- Two locks are needed on the strip that carries a server in its rail: one keeps the strip on the server's studs, the other holds the server when it is drawn out.
- Datum: x = 0 at the strip's front end, y = 0 on its outer face, z = 0 at mid-height.
- Stud: a 6.5 mm head at x = 284. The next studs are at x = 164 and 524.
- The rail's web lies at y = 5.45 and slides past. Drawn fully out, a bridge on it, 10 mm wide and 1.8 mm high, stands at x = 418 to 424. It must be caught unaided and block both directions.
- Force along the strip: 250 N either way.
- One finger must free it, with 20 N at most. The strip has a 9 mm wide opening at x = 430 to 437 for whatever is pressed in.
- Dry rooms, greased rail, 200,000 a year.

Both locks only have to spring outward or inward, so one leaf of hard 301 stainless does both. It is 0.8 mm thick and 15 mm wide, with two rivet holes between its arms.

The front arm lies on the strip, and its 7 mm eye drops over the stud's head. The arm's end is turned up for a finger.

The rear arm slopes up to the web, and a window 8.5 × 10.4 mm in it drops over the bridge 1.1 to 1.5 mm deep. The window's rear edge stops the server coming out, and its front edge stops it going in. Pulled, the 4.6 mm of metal beside the window sees about 68 MPa. Pushed, the arm would buckle at about 360 N if its tip stays on the web; that needs a test.

Beyond the window a narrower tip slopes down at 20° and climbs the bridge. The arm is drawn as it sits; the die bends it 1.2° further, so that it presses on the web.

CAD program (FreeCAD, mm):

```python
"""Locking leaf. Its rear arm drops over the front member's bridge, and a finger presses it free; its front arm locks over a stud of the chassis.

x = 0 is the rear arm's root, 339 mm behind the strip's front end.
"""

from math import atan, cos, radians, sin, tan
import FreeCAD as App
import Part
from FreeCAD import Vector

T = 1.5
PLAY = 0.2  # a side; the rail is greased with lithium grease, NLGI 2
INNER_GAP = 3.2
NUT_X = 30
BRACKET_L = 47.5
STANDOFF_L = 8
BRACKET_LIP = BRACKET_L - T + STANDOFF_L
RIVET_HOLE = 3.1
FRONT_AT = 22
LOCK_X = 36
LOCK_L = 6
LOCK_W = 10
STRIP_TRAVEL = 400
FLUSH_HOME = 2 * NUT_X - BRACKET_LIP  # the strip can go this much further in when the rail's front bracket is turned end for end
SHOULDER_L = 4
STRIP_AT = FRONT_AT - FLUSH_HOME - SHOULDER_L
JOGGLE = 4.6
HOLLOW = JOGGLE + (INNER_GAP - T) / 2  # from the strip's base to the front member's web
KEYHOLES = [44, 164, 284, 524]
KEY_EYE = 7
LEAF_T, LEAF_W, LEAF_ARM, LEAF_CROWN = 0.8, 15, 85, 90
LEAF_AT = LOCK_X + STRIP_TRAVEL - LEAF_ARM - STRIP_AT  # the arm's root on the strip
LEAF_WINDOW = (LEAF_ARM - LOCK_L - 2.5, LEAF_ARM, LOCK_W + 2 * PLAY, 0.4)
TIP_L, TIP_W, TIP_ANGLE = 7, 8, 20  # a ramp that leads it over the web's edge and the bridge
LEAF_FRONT, LIFT_L, LIFT_ANGLE, LEAF_RIVETS = -72, 5, 10, [-6, -16]


def both(half):
    """An outline from its upper half."""
    return half + [(a, -b) for a, b in reversed(half)]


def side_view(line, thickness):
    """The section of a strip that lies on the +y side of a line of corners (x, y); x rises along the line."""
    slopes = [atan((b[1] - a[1]) / (b[0] - a[0])) for a, b in zip(line, line[1:])]
    turns = zip([slopes[0], *slopes], [*slopes, slopes[-1]])
    upper = []
    for (x, y), (a, b) in zip(line, turns):
        step = thickness / cos((b - a) / 2)
        upper.append((x - step * sin((a + b) / 2), y + step * cos((a + b) / 2)))
    return line + upper[::-1]


def leaf_edge(crown, end):
    return both([(LEAF_FRONT, LEAF_W / 2), (crown + 2, LEAF_W / 2), (crown + 2, TIP_W / 2), (end, TIP_W / 2)])


def prism(points, direction):
    return Part.Face(Part.makePolygon(points + points[:1])).extrude(direction)


def edges_along_y(solid):
    """The edges that run through the solid from y = -HOLLOW to HOLLOW."""
    return [e for e in solid.Edges if abs(e.CenterOfMass.y) < 0.001]


def cross_hole(x, diameter):
    return Part.makeCylinder(diameter / 2, 2 * HOLLOW, Vector(x, -HOLLOW, 0), Vector(0, 1, 0))


crown = HOLLOW - LEAF_T
under = [(LEAF_FRONT, LIFT_L * tan(radians(LIFT_ANGLE))), (LEAF_FRONT + LIFT_L, 0), (0, 0), (LEAF_CROWN, crown),
         (LEAF_CROWN + TIP_L, crown - TIP_L * tan(radians(TIP_ANGLE)))]
sheet = prism([Vector(x, y, -LEAF_W / 2) for x, y in side_view(under, LEAF_T)], Vector(0, 0, LEAF_W))
bend = [e for e in sheet.Edges if abs(e.CenterOfMass.z) < 0.001 and abs(e.CenterOfMass.x - LEAF_CROWN) < 1]
sheet = sheet.makeFillet(5 * LEAF_T, bend)

tip = LEAF_CROWN + TIP_L + LEAF_T * sin(radians(TIP_ANGLE))
face = prism([Vector(x, -HOLLOW, z) for x, z in leaf_edge(LEAF_CROWN, tip)], Vector(0, 2 * HOLLOW, 0))
shoulders = [e for e in edges_along_y(face) if abs(e.CenterOfMass.x - LEAF_CROWN - 2) < 0.001]
face = face.makeFillet(0.8, shoulders)
corners = [e for e in edges_along_y(face)
           if abs(e.CenterOfMass.x - LEAF_FRONT) < 0.001 or abs(e.CenterOfMass.x - tip) < 0.001]
face = face.makeFillet(1.5, corners)

start, end, width, radius = LEAF_WINDOW
window = Part.makeBox(end - start, 2 * HOLLOW, width, Vector(start, -HOLLOW, -width / 2))
window = window.makeFillet(radius, edges_along_y(window))
rivets = [cross_hole(x, RIVET_HOLE) for x in LEAF_RIVETS]
eye = cross_hole(KEYHOLES[2] - LEAF_AT, KEY_EYE)

result = sheet.common(face).cut([window, *rivets, eye])
Part.show(result)
```
